A welding torch rides beside a robot's last axis, behind a collision sensor. Your part joins the two. Datum: centre of the robot's tool face; x outward, z toward the torch; mm.

- **Sensor:** Ø40 stem ending at x 84, four M5 threads on Ø28 at 45°, 11 deep. Its rubber boot reaches x 78.
- **Torch:** axis parallel to x at z 145. It is gripped on a Ø32 neck between x 186 and 208. Behind that the body is up to 30 in radius. A Ø6 hole in the neck's underside at x 197, 5 deep, sets its angle and reach.
- **Clamp cap:** closes the grip from above with two M5 at y ±21, leaving a 1 mm gap.

The robot can press the wire's tip, at x 437, z 26, with 80 N. The tip must return to its place after a torch change. Part of a 6 kg payload. 1,000 a year.

The wire's tip is 240 mm ahead of the clamp, so any give in the bracket is magnified there. I mill it in one piece from 6061-T6 plate, light enough for the payload, with no joints to slip.

Seen from the side it is a stepped arm, 52 mm wide: a 24 mm foot on the sensor, a sloping arm some 26 mm deep, and a 22 mm upright under the torch. At the upright, 80 N × 0.25 m = 20 N m gives 20,000 / (52 × 22² / 6) = 5 MPa, so the depth is there for stiffness. The arm passes below the torch body with room to spare.

A 2 mm deep Ø40 seat centres it on the sensor, and the four screws are counterbored. The torch lies in a half-round Ø32 seat. A Ø6 dowel pressed into its floor enters the torch's hole, so a new torch points where the old one did.

CAD program (CadQuery, mm):

```python
"""Torch bracket."""

import math
import cadquery as cq

LEAD_IN = 0.5
DRILL_POINT = 140
PITCH = {5: 0.8}
TAP_DRILL = {5: 4.2}
CLEAR = {5: 5.5}
SENSOR_STEM = 40
SENSOR_END = 84
TORCH_Z = 145
TORCH_SEAT = 32
CLAMP_X = (186, 208)
BRACKET_HALF = 26
CLAMP_GAP = 0.5
BRACKET_PROFILE = [(SENSOR_END - 2, -36, 3), (106, -36, 3), (106, 52, 11), (130, 70, 11), (CLAMP_X[1], 80, 4), (CLAMP_X[1], TORCH_Z - CLAMP_GAP, 0),
                   (CLAMP_X[0], TORCH_Z - CLAMP_GAP, 0), (CLAMP_X[0], 104, 11), (SENSOR_END - 2, 90, 4)]
CLAMP_SCREWS = [(sum(CLAMP_X) / 2, -21), (sum(CLAMP_X) / 2, 21)]
TORCH_DOWEL = (sum(CLAMP_X) / 2, 0)  # the dowel sets the body's turn and reach


def blind_hole(d, depth, core_d, drill_depth):
    """A tapped or reamed hole down from the origin, with the drill's point under it."""
    r, core = d / 2, core_d / 2
    tip = core / math.tan(math.radians(DRILL_POINT / 2))
    return (
        cq.Workplane("XZ")
        .polyline([(0, 0), (r, 0), (r, -depth), (core, -depth), (core, -drill_depth), (0, -drill_depth - tip)])
        .close()
        .revolve(360, (0, 0), (0, 1))
    )


bracket = (
    cq.Workplane("XZ")
    .polyline([(x, z) for x, z, r in BRACKET_PROFILE])
    .close()
    .extrude(BRACKET_HALF, both=True)
)
for x, z, r in BRACKET_PROFILE:
    if r:
        bracket = bracket.edges(cq.selectors.NearestToPointSelector((x, 0, z))).fillet(r)

# sensor seat
bracket = (
    bracket.copyWorkplane(cq.Workplane("YZ", origin=(SENSOR_END - 2, 0, 0)))
    .circle(SENSOR_STEM / 2)
    .cutBlind(2)
)
bracket = bracket.faces("<X").edges("%CIRCLE").chamfer(LEAD_IN)

# torch seat
bracket = (
    bracket.copyWorkplane(cq.Workplane("YZ", origin=(CLAMP_X[1], 0, TORCH_Z)))
    .circle(TORCH_SEAT / 2)
    .cutBlind(-23)
)

# screw holes and counterbores
bracket = (
    bracket.copyWorkplane(cq.Workplane("YZ", origin=(106, 0, 0)))
    .polarArray(28 / 2, 45, 360, 4)
    .cboreHole(CLEAR[5], 10, 6)
)

# clamp threads
clamp_thread = blind_hole(5, 13, TAP_DRILL[5], 13 + 3 * PITCH[5])
for x, y in CLAMP_SCREWS:
    bracket = bracket.cut(clamp_thread.translate((x, y, TORCH_Z - CLAMP_GAP)))

# dowel hole
dowel_hole = blind_hole(6, 9, 5.8, 10)
bracket = bracket.cut(dowel_hole.translate((*TORCH_DOWEL, TORCH_Z - TORCH_SEAT / 2 + 1)))

result = bracket
```
